Each of the two parallel links of a lifting arm ends in a pivot at the elbow; design the housing for it. All sizes count from its middle.

A fixed 30 mm pin runs across the arm between two plates, whose inner faces are at ±50 mm. Two sealed needle bearings, 37 mm outside and 24 long, run on the pin. A thrust washer of 50 mm diameter and 3.7 mm thickness goes at each end, and 0.3 mm of play is wanted between washer and plate. The link is a 60 mm square steel tube with 5 mm walls; it meets the housing square-on at mid-length and is welded to it.

The pivot rocks ±26.4°. It carries 8 kN along the link, 1.4 kN vertically, and 390 N m of twist about the link's axis when the forearm is swung out sideways. 240 a year.

Twist is the hard load, so the bearings should sit as far apart as the plates allow. With 4 mm kept at each end for washer and play, their centres come 67 mm apart, and 390 N m puts 5.8 kN on each.

The boss is turned from S355, which welds to the tube. It is 94 mm long and 70 mm across: larger than the 60 mm tube, so that all four walls end on the round. That leaves 16.5 mm of wall round the bearings.

One plain bore of 36.96 mm runs between the washer seats and grips both bearings. It is finished after welding, because the weld pulls it out of round and out of line with the link's other pivot. Each end has a recess 50.05 mm wide and 1 mm deep that centres the washer.

The part in CadQuery (millimetres):

```python
"""Elbow boss."""

import cadquery as cq

PLAY = 0.05  # of a washer in its recess, added to the recess
N7 = 0.04
BLOCK = 100
BOSS_D = 70
WASHER_D = 50
WASHER_T = 4
WASHER_SEAT = 1
NEEDLE_OD = 37
EDGE = 1

ELBOW_SEAT = BLOCK / 2 - WASHER_T
END = ELBOW_SEAT + WASHER_SEAT

# A thrust washer is bonded into the recess in each end.
boss = (
    cq.Workplane("XY")
    .cylinder(2 * END, BOSS_D / 2)
    .faces(">Z")
    .workplane()
    .cboreHole(NEEDLE_OD - N7, WASHER_D + PLAY, WASHER_SEAT)
    .faces("<Z")
    .workplane()
    .circle((WASHER_D + PLAY) / 2)
    .cutBlind(-WASHER_SEAT)
)

# a lead-in chamfer on each square outer corner
boss = boss.faces("<Z or >Z").edges(cq.selectors.RadiusNthSelector(0)).chamfer(0.4 * WASHER_SEAT)
boss = boss.edges("%CIRCLE").edges(cq.selectors.RadiusNthSelector(0)).chamfer(EDGE)
boss = boss.edges("%CIRCLE").edges(cq.selectors.RadiusNthSelector(-1)).chamfer(EDGE)

result = boss
```
